Under a roller conveyor for sacks, each end has a pair of 80 mm square legs with 700 mm between their inner faces. The legs stand on levelling feet with one M16 stem each, which count as hinges, and would fold sideways without a member across them. The side frames above end 440 mm over the floor. Allow for a sideways push of 500 N at roller height, 743 mm up, shared by the four legs. The hall is dry and dusty. Two per conveyor and one conveyor per cell make 24 a year.

Feet that count as hinges carry no moment, so the joints between tie and legs must take all of it: 125 N a leg at 743 mm is 93 N m at each end. A deep section welded all round does that without any gusset or diagonal.

I use rectangular tube of 40 by 80 mm with a 3 mm wall in S235, set with the 80 mm upright. Its section modulus that way is about 13.4 cm³, so 93 N m makes less than 7 MPa, and the depth gives a long weld on the leg's face. The tube is sawn square at 700 mm and needs no holes or other work. The legs close its open ends, which keeps dust and paint runs out.

The part in build123d (millimetres):

```python
"""Infeed tie. Its length runs along z here; in place it lies level between the legs, with y upright."""

from collections import namedtuple
from build123d import *

Conveyor = namedtuple("Conveyor", "name x y length width top depth leg_in brace_z rollers pitch roller_d")
INFEED = Conveyor("Infeed", -985, 1240, 2050, 860, 750, 310, 45, 115, 20, 101.6, 76)
LEG = 80
BRACE_W = 40
BRACE_T = 3
BELOW = (Align.CENTER, Align.CENTER, Align.MAX)
CUT = Mode.SUBTRACT


def drilled(d, depth, places):
    """Holes along -z of each place; at a thread's size they are tapped."""
    with Locations(*places):
        Cylinder(d / 2, depth, align=BELOW, mode=CUT)


w = BRACE_W
h = LEG
wall = BRACE_T
length = INFEED.width - 2 * LEG
hole = 0
places = ()

with BuildPart() as p:
    with BuildSketch():
        RectangleRounded(w, h, 1.5 * wall)
        RectangleRounded(w - 2 * wall, h - 2 * wall, 0.5 * wall, mode=CUT)
    extrude(amount=length)
    if places:
        drilled(hole, wall, places)

result = p.part
```
